A robot shows its state near the tool with a green light, and this is the piece that glows. Let x point outward from the aluminium wall behind it, z up from the block it stands on, with y = 0 in the middle.

- In the wall are two green 3 mm lamps, at y = ±8 and z = 2. They point outward with a 60° beam, and their tips end 1.4 mm behind the wall's face, in 3.1 mm holes.
- The block is 40 mm wide and 12 mm deep. Its top has a 0.8 mm chamfer along the outer edge and is rounded to 2 mm at both ends.
- Plastic ring segments stand at y = ±20.2; a flange overhead starts at z = 12.

It must be seen from the front and from above. It carries no load beyond a finger's touch. The room is dry. We need 200 a year and won't pay for a mould.

A plain bar does this job. It is 40 mm wide like the block and 4 mm high, so the 3.1 mm lamp holes are covered with 0.45 mm to spare above and below. It reaches 10 mm out from the wall, which leaves 1.2 mm of flat block before the chamfer, so the bond line is set back from the front edge.

The upper outer edge gets a 2 mm chamfer. It takes the sharp corner away and gives light a face between front and top. The bar's ends stand out up to 2 mm over the block's rounding, where a hand would meet square edges. So 0.3 mm comes off the edges of both ends and off the lower front edge. Only the edges against the wall stay square.

I print it in milky green resin: 200 small bars don't pay for a mould. Clear resin won't do, as it would let the beams out at the front and send hardly any light up; the milky one scatters it to the top as well. It is bonded to the block, because screws would throw shadows in so small a piece. The lamps sit 16 mm apart and their beams, which narrow to about 19.5° off their axis as they enter the resin, spread only about 3.5 mm to each side within the bar before scatter, so two brighter spots may show. That needs a look on the first samples.

The part in CadQuery (millimetres):

```python
"""Indicator, drawn where it sits on the tool: the wall's face is x = -36, outward is -X, and the block's top is z = 103."""

import cadquery as cq

BLOCK_X = (-48, -36)
BLOCK_WIDTH = 40
BLOCK_Z = (71, 103)
INDICATOR_T = 4
EDGE_BREAK = 0.3  # taken off the square edges that a hand meets

bar = (
    cq.Workplane("XY", origin=(BLOCK_X[0] + 2, 0, BLOCK_Z[1]))
    .box(BLOCK_X[1] - BLOCK_X[0] - 2, BLOCK_WIDTH, INDICATOR_T, centered=(False, True, False))
    .edges("<X and >Z")
    .chamfer(2)
    .edges("(#Y exc >X) or (<X and <Z)")  # all but those against the wall
    .chamfer(EDGE_BREAK)
)

result = bar
```
